We need a hand grip for the pull handle of a shopping basket, 150,000 a year. It sits on the middle of a black-painted crossbar of steel tube, 8 mm in diameter with a 1.5 mm wall, and straight for 66 mm either side of the centre, which is your datum. The bar has four dimples, 1.6 mm wide and 0.7 deep, at 40 mm either side of the centre, in its front and rear.

One hand pulls here with 50 N when towing and up to 167 N when lifting the full basket. The grip must not turn or creep along the bar, and no glue is allowed. Hands may be wet. When stowed, the basket's rim is 7.3 mm above the bar's centre, and the grip must not stand above it.

Four fingers need nearly 100 mm, so the grip is 98 long, which leaves 17 mm of straight bar at each end for the mould to close on. I mould it in TPE directly over the bar. It is soft in a wet hand, shrinks onto the steel, and fills the four dimples, which key it against turning and creeping without glue.

The shape is a barrel, 14 mm across in the middle and 11.5 at the ends. The middle's radius of 7 stays just under the rim. The wall is then 3 mm in the middle and 1.75 at the ends. The end faces stay square, with only a 0.5 mm round on the outer edge, so the mould shuts on the bar itself and not on a feather edge of rubber.

The model, in CadQuery:

```python
"""Grip. A barrel, moulded over the bow and into its four dimples."""

from math import radians, tan
import cadquery as cq

BOW_D = 8
GRIP_L, GRIP_D, GRIP_END_D = 98, 14, 11.5
BOW_WALL = 1.5
GRIP_KEY_X, GRIP_KEY_D, GRIP_KEY_DEPTH = 40, 1.6, 0.2  # dimples where the bar is least bent; their depth is to the drill's shoulder
LEAD_IN = 0.5
SIDES = (-1, 1)


def slope(angle):
    return tan(radians(angle))


bore = BOW_D / 2
section = (
    cq.Sketch()
    .arc((-GRIP_L / 2, GRIP_END_D / 2), (0, GRIP_D / 2), (GRIP_L / 2, GRIP_END_D / 2))
    .segment((GRIP_L / 2, GRIP_END_D / 2), (GRIP_L / 2, bore))
    .segment((GRIP_L / 2, bore), (-GRIP_L / 2, bore))
    .segment((-GRIP_L / 2, bore), (-GRIP_L / 2, GRIP_END_D / 2))
    .assemble()
    .vertices(">Y")
    .fillet(LEAD_IN)
    .reset()
)
part = cq.Workplane("XY").placeSketch(section).revolve(360, (0, 0, 0), (1, 0, 0))

# pips that fill the bow's dimples
shoulder = BOW_D / 2 - GRIP_KEY_DEPTH
key = (
    cq.Workplane("XY")
    .polyline([
        (0, shoulder - GRIP_KEY_D / 2 / slope(118 / 2)),
        (GRIP_KEY_D / 2, shoulder),
        (GRIP_KEY_D / 2, shoulder + BOW_WALL),
        (0, shoulder + BOW_WALL),
    ])
    .close()
    .revolve(360, (0, 0, 0), (0, 1, 0))
)
for x in SIDES:
    for angle in (0, 180):
        part = part.union(key.rotate((0, 0, 0), (1, 0, 0), angle).translate((x * GRIP_KEY_X, 0, 0)))

result = part
```
